Design the piece that carries a spraying drone's motor on the end of its arm and houses the speed controller. The datum is where the rotor's upright axis meets the arm's. The 30 mm carbon tube ends 57 mm inboard, with a 4 mm rivet through its top at 84.5 mm. A separate clamp half closes on the tube from below, tapped M3 at 65.5, 84.5 and 103.5 mm inboard, 18 mm to either side. The motor sits 21 mm above the datum on a 72 mm foot with a 30 mm pilot, 2 mm long, and four M4 threads at (±19, ±14); its leads come down 28 mm inboard in a bush for an 11 mm hole. The controller, 72 x 34 x 18 mm with an 8 mm plug on top, lies on a sheet cover 15 mm below the datum, screwed on at 53 mm inboard and 44 mm outboard, ±16 mm. Thrust is 125 N, torque 4.2 N m; 1,200 a year, outdoors.

Thrust acts 84.5 mm from the middle of a 55 mm grip, so the clamp must hold 125 N x 0.0845 m = 10.6 N m. A saddle over the tube's upper half and six M3 screws into the lower half do that, and the rivet keeps the motor upright.

The rest is a box open at the bottom, milled from 6061-T6. Its pocket is 40 mm wide and 33 mm deep, which leaves room over the controller and its plug for the motor's screw heads and leads. The side walls are 2 mm and the roof 3 mm, enough for the 2 mm pilot.

The body is 44 mm wide and swells to 61 mm round the rotor's axis to support the motor's foot. The motor's screws go in from below, before the cover. A 23 mm wide opening in the inner end wall lets the arm's leads in from the tube. The cover's screws have threads 8 mm deep in the corners.

CAD program (CadQuery, mm):

```python
"""Motor mount."""

import math
import cadquery as cq

SIDES = (-1, 1)
CLEAR = {3: 3.4, 4: 4.5, 5: 5.5, 6: 6.6}  # clearance holes, ISO 273 medium
LEAD_IN = 0.5


def corners(x, y):
    return [(a * x, b * y) for a in SIDES for b in SIDES]


ARM_D = 30
SOCKET_TOP = 17.5
GRIP = 55  # length of the tube that is clamped
RIVET_HOLE = 4.1
MOUNT_W, MOUNT_TOP, MOUNT_UNDER, MOUNT_TIP, MOUNT_BULGE = 44, 21, 15, 48, 61
TUBE_END = -57
SADDLE_UNDER, SADDLE_TOP = 6, SOCKET_TOP
CAP_SCREWS = [(TUBE_END - GRIP / 2 + k * 19, s * 18) for k in (-1, 0, 1) for s in SIDES]
CAP_SCREW_SEAT, CAP_SCREW_SINK = 4, 6
BAY_FROM, BAY_TO, BAY_WALL, BAY_ROOF = -50, 41, 2, 3  # for the speed controller
BAY_NOSE = 23  # between the cover's outer screws
WIRE_SLOT, WIRE_SLOT_TOP = 23, 9
COVER_SCREWS = [(x, s * 16) for x in (TUBE_END + 4, MOUNT_TIP - 4) for s in SIDES]
COVER_THREAD = 8
MOTOR_SCREWS = corners(19, 14)
PHASE_X = -28
PHASE_HOLE = 11
PILOT_D = 30

half = MOUNT_W / 2
height = MOUNT_UNDER + MOUNT_TOP
mount = (
    cq.Workplane("XY", origin=(TUBE_END, 0, -MOUNT_UNDER))
    .box(MOUNT_TIP - TUBE_END, MOUNT_W, height, centered=(False, True, False))
    .edges("|Z and >X")
    .fillet(4)
    .union(cq.Workplane("XY", origin=(0, 0, -MOUNT_UNDER)).circle(MOUNT_BULGE / 2).extrude(height))
    .edges("|Z")
    .filter(lambda e: abs(e.Center().x) < MOUNT_BULGE / 2)
    .fillet(6.5)
)

# the saddle
saddle = (
    cq.Workplane("YZ", origin=(TUBE_END, 0, 0))
    .moveTo(-half, -SADDLE_UNDER)
    .lineTo(-ARM_D / 2, -SADDLE_UNDER)
    .lineTo(-ARM_D / 2, 0)
    .threePointArc((0, ARM_D / 2), (ARM_D / 2, 0))
    .lineTo(ARM_D / 2, -SADDLE_UNDER)
    .lineTo(half, -SADDLE_UNDER)
    .lineTo(half, 0)
    .tangentArcPoint((half - SADDLE_TOP, SADDLE_TOP), relative=False)
    .lineTo(SADDLE_TOP - half, SADDLE_TOP)
    .tangentArcPoint((-half, 0), relative=False)
    .close()
    .extrude(-GRIP)
)
mount = mount.union(saddle)

bay_top = MOUNT_TOP - BAY_ROOF
bay = (
    cq.Workplane("XY", origin=((BAY_FROM + BAY_TO) / 2, 0, bay_top))
    .rect(BAY_TO - BAY_FROM, MOUNT_W - 2 * BAY_WALL)
    .extrude(-40)
    .edges("|Z")
    .fillet(6.5)
)
bulge = cq.Workplane("XY", origin=(0, 0, bay_top)).circle(MOUNT_BULGE / 2 - BAY_WALL).extrude(-40)
nose = (
    cq.Workplane("XY", origin=((MOUNT_TIP - BAY_WALL) / 2, 0, bay_top))
    .rect(MOUNT_TIP - BAY_WALL, BAY_NOSE)
    .extrude(-40)
    .edges("|Z")
    .fillet(6.5)
)
wire_slot = cq.Workplane("XY", origin=(TUBE_END, 0, WIRE_SLOT_TOP)).rect(20, WIRE_SLOT).extrude(-40)
mount = mount.cut(bay.union(bulge).union(nose)).cut(wire_slot)

# the screws' seats, open to the side
seats = (
    cq.Workplane("XY", origin=(0, 0, CAP_SCREW_SEAT))
    .pushPoints([(x, y + math.copysign(CAP_SCREW_SINK / 2, y)) for x, y in CAP_SCREWS])
    .slot2D(2 * CAP_SCREW_SINK, CAP_SCREW_SINK, 90)
    .extrude(SADDLE_TOP)
)
cover_holes = (
    cq.Workplane("XY", origin=(0, 0, -MOUNT_UNDER))
    .pushPoints(COVER_SCREWS)
    .circle(1.5)
    .extrude(COVER_THREAD)
)
mount = mount.cut(seats).cut(cover_holes)

result = (
    mount.faces(">Z")
    .workplane(origin=(0, 0, MOUNT_TOP))
    .pushPoints([(0, 0)])
    .cskHole(PILOT_D, PILOT_D + 2 * LEAD_IN, 90, depth=BAY_ROOF)
    .pushPoints([(PHASE_X, 0)])
    .hole(PHASE_HOLE)
    .pushPoints(MOTOR_SCREWS)
    .hole(CLEAR[4])
    .pushPoints(CAP_SCREWS)
    .hole(CLEAR[3])
    .pushPoints([(TUBE_END - GRIP / 2, 0)])
    .hole(RIVET_HOLE)
)
```
